A magnet and two steel pole plates drive the arc in each breaker pole. The arc must not strike those plates, so each needs an insulating cover. One design should serve both sides of both poles: 2,000,000 a year.

Datum is the magnet's axis, with "ahead" towards the arc chute.

- **Magnet:** 6 mm diameter. It passes through the cover and touches the pole plate.
- **Pole plate:** inner face 5 mm from the pole's middle. It spans 3.3 behind to 13.5 ahead and 3.3 below to 17 above. Higher than 8 above, it ends at 8.5 ahead.
- **Case pegs:** 2 mm diameter, at 4 behind and 16.5 above, and at 16.2 ahead and 2 above. They alone hold the cover during assembly.
- **Towards the middle:** a fixed runner reaches 3.5 mm from the middle, moving braids 3.2 mm.
- **Limits:** case floor 6.2 below, chute 19 ahead. Contact supports fill the corner beyond 10.75 ahead and 10.8 above.

Between pole plate and runner there is 1.5 mm. A flat moulding 1.2 mm thick fits, leaving 0.3 mm to the runner and 0.6 mm to the braids. I choose flame-retardant PA6 with 30% glass, which insulates, lets the magnet's field through and stays stiff when warm.

The outline is an L, 25.8 x 25.5 mm overall. It overlaps the steel by at least 2 mm all round, so the arc finds no straight way to an edge. The missing corner clears the contact supports, and the front edge stops 0.2 mm short of the chute.

The magnet's hole is 6.2 mm. It is chamfered on both faces, so the same piece guides the magnet in on either side.

One peg hole is round, 1.94 mm, and grips its 2 mm peg. The other is a slot, 2.6 x 2 mm, that points at the first. It stops the shield from turning but lets the peg spacing vary, so two mouldings needn't match exactly over 25 mm.

The model, in build123d:

```python
"""Arc shield."""

from math import atan2, degrees
from build123d import *

CUT = Mode.SUBTRACT
PLAY = 0.1
WALL = 1.2
TIGHT, LEAD_IN = 0.06, 0.4  # interference of a peg; chamfer of the magnet's hole
MAGNET_D = 6
SHIELD = [(-7, -6), (18.8, -6), (18.8, 10.6), (10.5, 10.6), (10.5, 19.5), (-7, 19.5)]  # about the magnet
PEGS = [(-4, 16.5), (16.2, 2)]
PEG_D = 2


def bearing(point, start=(0, 0)):
    return degrees(atan2(point[1] - start[1], point[0] - start[0]))


def discs(diameter, *centres, mode=Mode.ADD):
    with Locations(*centres or [(0, 0)]):
        Circle(diameter / 2, mode=mode)


with BuildPart() as shield:
    with BuildSketch(Plane.YZ):
        Polygon(*SHIELD, align=None)
        fillet(vertices(), 0.4)
        discs(MAGNET_D + 2 * PLAY, mode=CUT)
        discs(PEG_D - TIGHT, PEGS[0], mode=CUT)
        with Locations(PEGS[1]):
            SlotOverall(PEG_D + 0.6, PEG_D, rotation=bearing(*PEGS), mode=CUT)
    extrude(amount=WALL / 2, both=True)
    chamfer([e for e in edges().filter_by(GeomType.CIRCLE) if e.radius > MAGNET_D / 2], LEAD_IN)

result = shield.part
```
